- Joins a robot's wheel to its gearmotor shaft.
- Datum: the motor's mounting face, measured outward along the axle.
- Shaft: 5 mm diameter, ending at 12.5 mm, with a flat (4.5 mm across) over its last 8 mm.
- Fixed screw heads beside the shaft reach out to 3.65 mm; they start 5.65 mm from the axis.
- Wheel: a socket for a 12 mm hexagon, open from 15.5 mm, with its stop face at 22 mm. An M4 screw on the axis holds the wheel and reaches 6 mm inward past the stop face.
- Torque up to 1.0 N m, reversing. The wheel also brings 40 N upward and, in turns, 25 N sideways at 43 mm radius.
- It must come off with a hand key once the wheel is removed.
- 8,000 a year, dry use.

The wheel socket calls for a 12 mm hexagon, and bar is sold in that section. I saw and turn free-cutting brass C360 from hexagon bar, so the drive flats need no milling.

The piece is 18 mm long. It runs from the stop face at 22 mm back to 4 mm, which leaves 0.35 mm to the screw heads. Its inner 8 mm is a round neck of 11.5 mm diameter. A reamed 5 mm bore, 9 mm deep, takes 8.5 mm of shaft. The rest, about 8 mm beyond the drill's cone, is tapped M4 for the wheel screw.

The bore is round, so the torque passes through a set screw on the shaft's flat. The screw's flat point is 2.5 mm across, so it bears at most 1.25 mm from its axis, and 1.0 N m presses with about 800 N. An M4 thread through the 3.25 mm wall carries that. It sits 4 mm from the inner end, fully over the flat. A 1.3 mm chamfer on the hexagon's corners leads it into the wheel.

The model, in CadQuery:

```python
"""Coupling. The neck's end lies on z = 0, the hexagon points to +z, and the set screw comes from +x."""

import math
import cadquery as cq

M4 = 4
SHAFT_D = 5
HEX_AF = 12  # 12 mm model-car wheel hexagon
COUPLING_L, COUPLING_NECK_D, COUPLING_NECK_L = 18, 11.5, 8
COUPLING_BORE_L, COUPLING_CHAMFER, MOUTH_CHAMFER = 9, 1.3, 0.3
PILOT_D, PILOT_TIP, DRILL_POINT = SHAFT_D - 0.2, 10.8, 118  # drilled before the bore is reamed
SET_SCREW_AT = 4

corner = HEX_AF / 2 / math.cos(math.radians(30))
coupling = (
    cq.Workplane("XZ")
    .polyline([
        (0, 0), (COUPLING_NECK_D / 2 - MOUTH_CHAMFER, 0), (COUPLING_NECK_D / 2, MOUTH_CHAMFER), (COUPLING_NECK_D / 2, COUPLING_NECK_L),
        (corner + 1, COUPLING_NECK_L), (corner + 1, COUPLING_L - COUPLING_CHAMFER - 1), (corner - COUPLING_CHAMFER, COUPLING_L), (0, COUPLING_L),
    ])
    .close()
    .revolve(360, (0, 0, 0), (0, 1, 0))
    .intersect(cq.Workplane("XY").polygon(6, 2 * corner).extrude(COUPLING_L))
    .faces("<Z").workplane(origin=(0, 0, 0))  # reamed for the 5 mm D shaft
    .cskHole(SHAFT_D, SHAFT_D + 2 * MOUTH_CHAMFER, 90, depth=COUPLING_BORE_L)
)
pilot = (
    cq.Workplane("XZ")
    .polyline([(0, 0), (PILOT_D / 2, 0), (PILOT_D / 2, PILOT_TIP - PILOT_D / 2 / math.tan(math.radians(DRILL_POINT / 2))), (0, PILOT_TIP)])
    .close()
    .revolve(360, (0, 0, 0), (0, 1, 0))
)
set_screw = cq.Workplane("YZ", origin=(0, 0, SET_SCREW_AT)).circle(M4 / 2).extrude(COUPLING_NECK_D)
coupling = (
    coupling.cut(pilot)
    .faces(">Z").workplane(origin=(0, 0, 0))
    .cskHole(M4, M4 + 2 * MOUTH_CHAMFER, 90, depth=COUPLING_L - COUPLING_BORE_L)
    .cut(set_screw)
)

result = coupling
```
